Design the removable cover of a motor's power connector; one per motor, 2,000 a year. It closes the opening through which the leads are fitted.

- The connector's joint face is about 63 mm long and 57 mm wide, and leans at 42° to the motor's side. Its rim is 3 to 4 mm wide. The cross line through the two screws is 31 mm above the connector's foot; the face reaches 33 mm down from it and 30 mm up.
- M3 threads, 6.5 mm deep, lie on that cross line, 24.5 mm to each side of the long centre line.
- A flat gasket, 0.8 mm when tightened, goes between.
- Cable loops bulge 10 mm above the joint face, within 15 mm of the long centre line.
- The finished connector may stand 65 mm above its foot at most.
- Coolant mist, IP65, up to 120 °C, occasional knocks. It must take part in the connector's earthing.

The cover has to conduct and survive knocks, and a shallow shell draws straight off its joint face, so it is die cast in A380. Only that face is milled, and the two screw holes are drilled.

The finished rim is 61 x 59 mm and 7.5 mm high. A narrower hood, 39 mm wide, rises from it to 21 mm over the cable loops; the roof is 3.5 mm thick, so about 17 mm is free inside. Outside the hood, the low rim gives the screw heads a flat seat.

The hood slopes at 42° at both ends. On the leaning joint face, the upper slope comes out parallel to the motor's side, so the cover tops out about 52 mm above the foot. A square box of the same height would stand up higher at that end.

Solid bosses surround the 3.4 mm holes. The gasket insulates, so the earth reaches the cover through its two screws: they go in dry, without thread locker, on serrated washers that bite through the paint.

Two screws hold a 62 mm long gasket only at its middle, so the ends are the places to watch in the IP65 test. At the lower end, cover and connector press it between them on a land only 2 mm wide.

The part in CadQuery (millimetres):

```python
"""Elbow cover."""

import math
import cadquery as cq

DRAFT = 2
DIE_STOCK = 0.5
DIE_ROOT_R = 0.6
CLEARANCE = {3: 3.4, 4: 4.5, 5: 5.5, 8: 9}
ELBOW_WALL = 3.5
SPLIT_ANGLE = 42
COVER_W, COVER_RIM, COVER_SCREW_Y, HOOD_W, HOOD_H = 59, 7.5, 24.5, 39, 21


def inside_corners(part):
    """The edges at which two faces meet in a sharp, hollow corner."""
    solid = part.solids().val()
    corners = []
    for edge in solid.Edges():
        point = edge.positionAt(0.5)
        normals = [face.normalAt(point) for face in edge.ancestors(solid, "Face").Faces()]
        sharp = normals[0].cross(normals[-1]).Length > 0.2
        # Leaving one face and entering the other stays in metal only at a hollow corner
        if sharp and solid.isInside(point + (normals[0] - normals[-1]) * 0.01):
            corners.append(edge)
    return corners


COVER_L = 62


def cover_opening(wall):
    """The outline inside the cover's rim, with a boss for each screw."""
    return (
        cq.Sketch()
        .rect(COVER_L - 2 * wall - 3, COVER_W - 2 * wall - 1)
        .vertices()
        .fillet(3)
        .reset()
        .push([(0, COVER_SCREW_Y + 2), (0, -COVER_SCREW_Y - 2)])
        .slot(4, 10, angle=90, mode="s")
        .reset()
    )


def hood(wall):
    """The cover's roof: two slopes that continue the elbow's front and top, and a flat between them."""
    front, top = math.radians(90 - SPLIT_ANGLE - 6), math.radians(SPLIT_ANGLE)
    a, b, height = -COVER_L / 2 + wall / math.sin(front), COVER_L / 2 - wall / math.sin(top), HOOD_H - wall
    return (
        cq.Workplane("XZ", origin=(0, COVER_W, 0))
        .polyline([
            (a, -DIE_STOCK),
            (b, -DIE_STOCK),
            (b - height / math.tan(top), height),
            (a + height / math.tan(front), height),
        ])
        .close()
        .extrude(2 * COVER_W)
        .edges("|Y and >Z")
        .fillet(3)
    )


def elbow_cover_casting():
    """Built on its gasket face, where the die parts."""
    die_face = (0, 0, -DIE_STOCK)
    room = (
        cq.Workplane("XY", origin=die_face)
        .placeSketch(cover_opening(ELBOW_WALL))
        .extrude(COVER_RIM - ELBOW_WALL + DIE_STOCK, taper=4)
        .union(
            cq.Workplane("XY", origin=die_face)
            .rect(COVER_L + 10, HOOD_W - 2 * ELBOW_WALL + 2)
            .extrude(HOOD_H, taper=DRAFT + 3)
        )
        .intersect(hood(ELBOW_WALL))
    )
    casting = (
        cq.Workplane("XY", origin=die_face)
        .rect(COVER_L + 10, COVER_W)
        .extrude(COVER_RIM + DIE_STOCK, taper=DRAFT)
        .union(
            cq.Workplane("XY", origin=(0, 0, COVER_RIM))
            .rect(COVER_L + 10, HOOD_W)
            .extrude(HOOD_H, taper=DRAFT + 3)
        )
        .intersect(hood(0))
        .cut(room)
    )
    return casting.newObject(inside_corners(casting)).fillet(DIE_ROOT_R)


cover = (
    elbow_cover_casting()
    .intersect(cq.Workplane("XY").box(2 * COVER_L, 2 * COVER_W, 2 * HOOD_H, centered=(True, True, False)))
    .cut(
        cq.Workplane("XY")
        .pushPoints([(0, COVER_SCREW_Y), (0, -COVER_SCREW_Y)])
        .circle(CLEARANCE[3] / 2)
        .extrude(HOOD_H)
    )
)

result = cover
```
